Opposite its reducer, a robot's wrist runs in a second bearing. Please design the hollow journal that carries it.

Datum: the seat on the wrist body, distances outward, millimetres. The wrist has a 30 pilot bore, 10 deep, and four M3 threads on 37.5. The ball bearing is 45 × 58 × 7 and must sit from 4.5 to 11.5; its inner ring is a press fit. The forearm cheek's outer face is at 11.5, and up to 5 beyond it is free.

Two plugs, side by side 15.4 × 11, are pushed through the middle, and then leads run there. A reel with a 25 pilot presses into the outer end, and its 48 floor lies flat on the journal's outer face.

With the joint upright, a 5.5 N m tilting moment over about 72 gives 76 N on the bearing; allow double for acceleration. It must be possible to pull the journal out again without hammering. Indoors, 200 a year.

A pressed bearing needs a ground seat, so the journal is C45 steel. Pilot, face and bearing seat are turned in one chucking, with a little left on the seat, which is then ground true to the pilot. That keeps them in line with each other.

The bore is 25 mm, to suit the reel. The two plugs measure 18.9 across their corners and pass easily. The pilot is 29.97 mm across and 4 long, with a 2.5 wall. The seat is 45.01, a light press, and ends at a 48 mm lip that stops the bearing's inner ring at 11.5. The lip is 4 thick, so the whole stands 15.5 off the wrist.

Four M3 screws go through lengthwise. Their heads are sunk 3.3 mm, which keeps them clear of the reel's floor, and those recesses stay inside the 4 mm lip, so none weakens the metal under the bearing. Between the screws are two M4 threads for drawing the journal out, once the reel is off. The bore's edges are broken by 0.8 mm to protect the leads.

CAD program (CadQuery, mm):

```python
"""Wrist stub."""

import cadquery as cq

LEAD = 0.5
SLIDE_FIT = 0.03
PITCH = {3: 0.5, 4: 0.7, 5: 0.8, 6: 1, 8: 1, 12: 1, 22: 1.5}
TAP_DRILL = {3: 2.5, 4: 3.3, 5: 4.2, 6: 5, 8: 7, 12: 11, 22: 20.5}
CLEAR = {3: 3.4, 4: 4.5, 5: 5.5, 6: 6.6, 8: 8.4, 10: 11}


class WristStub:
    bearing = 45  # bearing 6809
    width = 7
    start = 4.5
    pilot = 30
    bore = 25
    lip = 48
    lip_t = 4
    circle = 37.5
    screws = 4


STUB_SCREW = 3
STUB_SINK = (6, 3.3)
DRAW_THREAD = (4, 7)


def turned(profile):
    """The solid that a list of (radius, z) sweeps about z."""
    return cq.Workplane("XZ").polyline(profile).close().revolve(360, (0, 0, 0), (0, 1, 0))


def drill_depth(size, depth):
    return depth + 3 * PITCH[size]


def tap(size, depth):
    r, deep = TAP_DRILL[size] / 2, drill_depth(size, depth)
    return turned([(0, -deep - 0.36 * r), (r, -deep), (r, -depth), (size / 2, -depth), (size / 2, 0), (0, 0)])


def stub_length(s):
    return s.start + s.width + s.lip_t


STUB_GRIP = 0.01


def stub_profile(s):
    """The pilot enters the link; the bearing is pressed on against the lip; the bore's edges are broken for the harness."""
    r, pilot, seat = s.bore / 2, (s.pilot - SLIDE_FIT) / 2, (s.bearing + STUB_GRIP) / 2
    lip, top = s.start + s.width, stub_length(s)
    return [(r + 0.8, -4), (pilot - LEAD, -4), (pilot, -4 + LEAD), (pilot, 0), (seat - LEAD, 0), (seat, LEAD), (seat, lip), (s.lip / 2, lip), (s.lip / 2, top - 0.3),
            (s.lip / 2 - 0.3, top), (r + 0.8, top), (r, top - 0.8), (r, -3.2)]


s = WristStub
top = stub_length(s)

part = (
    turned(stub_profile(s))
    .copyWorkplane(cq.Workplane("XY", origin=(0, 0, top)))
    .polarArray(s.circle / 2, 180 / s.screws, 360, s.screws)
    .cboreHole(CLEAR[STUB_SCREW], *STUB_SINK)
)

thread = tap(*DRAW_THREAD)
for x in (s.circle / 2, -s.circle / 2):
    part = part.cut(thread.translate((x, 0, top)))

result = part
```
